A toy robot's upper arm is a hollow shell split lengthwise, and this half faces away from the body. Left and right arms are mirror images. Each needs one, so 600,000 are made a year.

Measured from the shoulder's lifting axis, which runs front to back:

- The shoulder cap holds the arm between two cheeks 13.2 mm apart, on a pivot that tapers from 4.4 to 4.0 mm. Friction there holds the pose.
- The arm lifts from 10° to 115° through an opening 14.6 mm wide, front to back.
- The elbow axis lies 34.2 mm below, across the arm. The forearm's cheeks are 9.2 mm apart, and its pivot is 4.0 to 4.3 mm thick.
- The forearm's round ears, 16.4 mm across, turn about the elbow by 70°.
- The inner half has a locating peg 9.5 mm below the lifting axis, 2 mm thick and 2.2 mm long, and a 2 mm tapping screw 20.2 mm below it, both midway front to back. The screw's tube has a socket at the seam, 4.15 mm wide and 1 mm deep; the screw reaches 3.7 mm past the seam.
- A 70 N pull along the arm puts 35 N on this half.

Fasteners shouldn't show from outside.

Mirror-image arms would normally take two moulds. This half is symmetrical front to back, so a half turn fits it to the other arm, and one ABS moulding serves both.

At the top is half of a barrel, 14 mm across and 13.2 long, that fills the space between the cap's cheeks; its 4.45 mm bore clears the pivot. Below it the arm narrows to 11 mm, which leaves 1.8 mm each side in the cap's opening.

At the elbow a tongue 15 mm wide ends 4.6 mm from the seam, so that two halves fill the 9.2 mm gap. The shell is cut back round it for the forearm's ears.

Walls are 1.5 mm. At the elbow's 4.35 mm hole, 35 N presses with only about 5 MPa.

A boss takes a screw from the inner half, and a small hole takes that half's locating peg, so the outside stays plain.

CAD program (CadQuery, mm):

```python
"""Upper arm outer."""

import math
import cadquery as cq

THIN_WALL = 1.5
DRAFT = 1
SKIN_DRAFT = 2
BOSS_DRAFT = 0.75
PEG = 2
PILOT = 1.6
BOSS = 4
SPIGOT = 1
FAR = 40  # a height beyond every skin
UPPER_ARM = 34.2
BARREL_D, BARREL_HALF = 14, 6.6
BICEPS = [(-28.3, -8.8, 8.8, 9, 3.4, 3.4, 0.5), (-21, -9.7, 9.7, 9.6, 3.4, 3.4, 0.5), (-16.4, -9.8, 9.8, 9.6, 3.4, 3.4, 0.5), (-14, -8.6, 8.6, 8.4, 3.2, 3.2, 0.5)]
ARM_NECK, ARM_SCREW = (5.5, 4.5), (0, -20.2)
ARM_PEG = (0, -9.5)
ELBOW_D = 16.4
ELBOW_TONGUE = 15
ELBOW_HALF = 4.6


def tan(degrees):
    return math.tan(math.radians(degrees))


def bisect(values, x):
    """How many of the rising values are no greater than x."""
    return sum(value <= x for value in values)


def running(steps):
    """The running total of the steps, from 0."""
    totals = [0]
    for step in steps:
        totals.append(totals[-1] + step)
    return totals


def spindle(at, *steps):
    """A solid of revolution along X, through steps of (diameter, height)."""
    profile = [(steps[0][1], 0), *[(h, d / 2) for d, h in steps], (steps[-1][1], 0)]
    return cq.Workplane("XZ", origin=(0, *at)).polyline(profile).close().revolve(360, (0, 0, 0), (1, 0, 0))


def post(at, d, h0, h1, draft=DRAFT):
    """A round post or hole, d across at height h0, that tapers toward h1; a negative draft widens it."""
    return spindle(at, (d, h0), (d - 2 * abs(h1 - h0) * tan(draft), h1))


def through(stations, values):
    """A smooth curve through the values that never overshoots them."""
    rates = [(b - a) / (t - s) for a, b, s, t in zip(values, values[1:], stations, stations[1:])]
    slopes = [rates[0], *(2 * p * q / (p + q) if p * q > 0 else 0 for p, q in zip(rates, rates[1:])), rates[-1]]

    def value(s):
        k = min(max(bisect(stations, s) - 1, 0), len(rates) - 1)
        step = stations[k + 1] - stations[k]
        t = min(max((s - stations[k]) / step, 0), 1)
        return (1 - t) ** 2 * ((1 + 2 * t) * values[k] + t * step * slopes[k]) + t * t * ((3 - 2 * t) * values[k + 1] + (t - 1) * step * slopes[k + 1])
    return value


def arch(place, a0, a1, height, n0, n1, crest, base, lean):
    """A section from a0 over its crest to a1, closed along the parting; n is 2 for an ellipse and 4 for nearly square."""
    fine, top = [], a0 + (a1 - a0) * crest
    for k in range(201):
        t = math.pi * k / 200
        n, half = (n0, a0 - top) if k < 100 else (n1, a1 - top)
        rise = abs(math.sin(t)) ** (2 / n) if 0 < k < 200 else 0
        half -= math.copysign(min(lean * height * rise, 0.4 * abs(half)), half)
        fine.append(place(top + half * abs(math.cos(t)) ** (2 / n), base + (height - base) * rise))
    run = running((b - a).Length for a, b in zip(fine, fine[1:]))
    spots = [(bisect(run, s := run[-1] * k / 12) - 1, s) for k in range(1, 12)]
    points = [fine[0], *(fine[i] + (fine[i + 1] - fine[i]) * ((s - run[i]) / (run[i + 1] - run[i])) for i, s in spots), fine[-1]]
    ends = [place(a0 + lean, base + 1) - fine[0], fine[-1] - place(a1 - lean, base + 1)]
    curve = cq.Edge.makeSpline(points, [e.normalized() * (run[-1] / 12) for e in ends], parameters=list(range(13)), scale=False)
    return cq.Wire.assembleEdges([curve, cq.Edge.makeLine(fine[-1], fine[0])])


def skin(rows, inset=0, sections=18):
    """Half of a sculpted body, lofted through rows (station, from, to, height, n at from, n at to, crest) that are stacked along Z.
    With an inset it is the room inside, which reaches a little past the parting. All of it has draft."""
    stations = [r[0] for r in rows]
    curves = [through(stations, [r[k] for r in rows]) for k in range(1, 7)]
    first, last = stations[0] + inset, stations[-1] - inset

    def sizes(s):
        near = [(t, math.sqrt(max(inset ** 2 - (t - s) ** 2, 0))) for k in range(-20, 21) for t in [min(max(s + inset * k / 20, stations[0]), stations[-1])]]
        moved = [sign * min(sign * curve(t) - d for t, d in near) for sign, curve in zip((-1, 1, 1), curves)]
        return [*moved, *(curve(s) for curve in curves[3:])]

    fine = [(s, *sizes(s)[:3]) for k in range(161) for s in [first + (last - first) * k / 160]]
    run = running(math.hypot(b[0] - a[0], max(abs(p - q) for p, q in zip(a[1:], b[1:]))) for a, b in zip(fine, fine[1:]))
    station, wires = through(run, [f[0] for f in fine]), []
    for k in range(sections):
        s = station(run[-1] * k / (sections - 1))
        tilt = tan(DRAFT) * (1 - 2 * (s - first) / (last - first))
        place = lambda a, h: cq.Vector(h, a, s + tilt * h)
        steep = max(abs(p - q) for p, q in zip(sizes(min(s + 0.1, last))[:2], sizes(max(s - 0.1, first))[:2])) / 0.2
        wires.append(arch(place, *sizes(s), -inset / 2, tan(SKIN_DRAFT) * min(math.hypot(1, steep), 3)))
    return cq.Workplane(obj=cq.Solid.makeLoft(wires))


def boss(at, meet=-SPIGOT, top=FAR):
    return post(at, BOSS, meet, top, -BOSS_DRAFT)


def pilot(at, meet=-SPIGOT, depth=6.5):
    return spindle(at, (PILOT + 0.5, meet - 0.1), (PILOT, meet + 0.3), (PILOT - 2 * depth * tan(BOSS_DRAFT), meet + depth))


ELBOW = (0, -UPPER_ARM)


def tongue_outline(h, inset):
    """The elbow tongue's outline at height h, moved inward by inset."""
    side, radius = ELBOW_TONGUE / 2 - inset, 7.4 - inset
    top, bottom = -23 - inset, ELBOW[1] - side
    return (
        cq.Workplane("YZ", origin=(h, 0, 0))
        .moveTo(-side, top)
        .lineTo(-side, bottom + radius)
        .tangentArcPoint((radius, -radius))
        .lineTo(side - radius, bottom)
        .tangentArcPoint((radius, radius))
        .lineTo(side, top)
        .close()
        .val()
    )


def upper_arm_body(inset=0):
    r, end = BARREL_D / 2 - inset, BARREL_HALF - inset
    barrel = (
        cq.Workplane("XY")
        .moveTo(r - 2.4, -end + 0.1)
        .threePointArc((r, 0), (r - 2.4, end - 0.1))
        .lineTo(0, end + 0.07)
        .lineTo(0, -end - 0.07)
        .close()
        .revolve(360, (0, 0, 0), (0, 1, 0))
        .rotate((0, 0, 0), (0, 1, 0), 80)
    )
    if not inset:
        # What lies on that side of the parting plane.
        barrel = barrel.intersect(cq.Workplane("XY").box(2 * FAR, 2 * FAR, 2 * FAR, centered=(False, True, True)))

    biceps = skin(BICEPS, inset, sections=9).cut(post(ELBOW, ELBOW_D + 0.7 + 2 * inset, ELBOW_HALF - inset, FAR, -DRAFT))

    low = -inset / 2
    neck = (
        cq.Workplane("YZ", origin=(low, 0, -10))
        .rect(2 * (ARM_NECK[0] - inset), 18 - 2 * inset)
        .extrude(ARM_NECK[1] - inset - low, taper=DRAFT)
    )

    high = ELBOW_HALF - inset
    tongue = cq.Solid.makeLoft([tongue_outline(low, inset), tongue_outline(high, inset + (high - low) * tan(DRAFT))], True)

    return biceps.union(barrel).union(neck).union(cq.Workplane(obj=tongue))


# A shell: its outside, hollowed by the room but for the bosses inside
room = upper_arm_body(THIN_WALL).cut(post(ARM_PEG, 4, -2, 3.8, -BOSS_DRAFT)).cut(boss(ARM_SCREW))
shell = upper_arm_body().cut(room)

# what stands proud of it
shell = shell.union(boss(ARM_SCREW, top=1))

# the cuts from within and from without
result = (
    shell
    .cut(cq.Workplane("XZ").circle((BOSS + 0.45) / 2).extrude(12, both=True))
    .cut(pilot(ARM_SCREW, depth=8.5))
    .cut(post(ARM_PEG, PEG + 0.15, -1, 2.6, 0))
    .cut(post(ELBOW, BOSS + 0.35, 1, FAR, 0))
)
```
